- Ties a motor's shaft to its cast aluminium rotor. Datum: the lower end face.
- Shaft: C45 steel, 7.99 h5, pressed in from below until flush with the top.
- Rotor: die-cast round this part from height 1 to the top, which shows in the middle of the dome.
- Spring: outside diameter 11 mm, inside 8.6 mm, pushes up on the lower face with 45 N.
- Air thrust adds 10 N and the hanging rotor 12 N, so shaft and rotor pull apart with up to 67 N. Hardly any torque passes here.
- The rotor is later ground on an arbor in the bore, which must set it true.
- 50,000 a year.

A bore in cast aluminium would loosen on a steel shaft as it warms, and would be a poor reference for grinding. A steel bush, turned and reamed in one holding from free-cutting bar, gives both.

The bore is 7.96 mm for a 0.03 mm press. Over about 11.2 mm of contact, a pressure of only 10 MPa at a friction of 0.1 holds 281 N against 67 N. At full interference the bore yields a little, so the press force should be tested.

The outside is 15 mm, which gives the spring a full seat. A groove 3 mm wide and 1 mm deep fills with aluminium and locks the bush along its axis. The bore has 0.3 mm chamfers at both ends; the lower one starts the shaft without shaving it. The visible top edge is rounded by 1 mm.

The part in FreeCAD (millimetres):

```python
"""Bush."""

import FreeCAD as App
import Part
from FreeCAD import Vector

BUSH_D, BUSH_L, BUSH_EDGE, BUSH_LEAD = 15, 12, 1, 0.3
BUSH_GROOVE_D, BUSH_GROOVE_W, BUSH_GROOVE_Z = 13, 3, 4
SHAFT_D = 7.99
SHAFT_FIT = 0.03

bore_r = (SHAFT_D - SHAFT_FIT) / 2

bush = Part.makeCylinder(BUSH_D / 2, BUSH_L)
top_edge = [e for e in bush.Edges
            if isinstance(e.Curve, Part.Circle) and e.CenterOfMass.z > BUSH_L - 0.01]
bush = bush.makeFillet(BUSH_EDGE, top_edge)

bush = bush.cut(Part.makeCylinder(bore_r, BUSH_L + 2, Vector(0, 0, -1)))
bore_edges = [e for e in bush.Edges
              if isinstance(e.Curve, Part.Circle) and abs(e.Curve.Radius - bore_r) < 0.01]
bush = bush.makeChamfer(BUSH_LEAD, bore_edges)

groove_base = Vector(0, 0, BUSH_GROOVE_Z)
groove = Part.makeCylinder(BUSH_GROOVE_D / 2 + 2, BUSH_GROOVE_W, groove_base).cut(
    Part.makeCylinder(BUSH_GROOVE_D / 2, BUSH_GROOVE_W, groove_base))
bush = bush.cut(groove)

result = bush
Part.show(result)
```
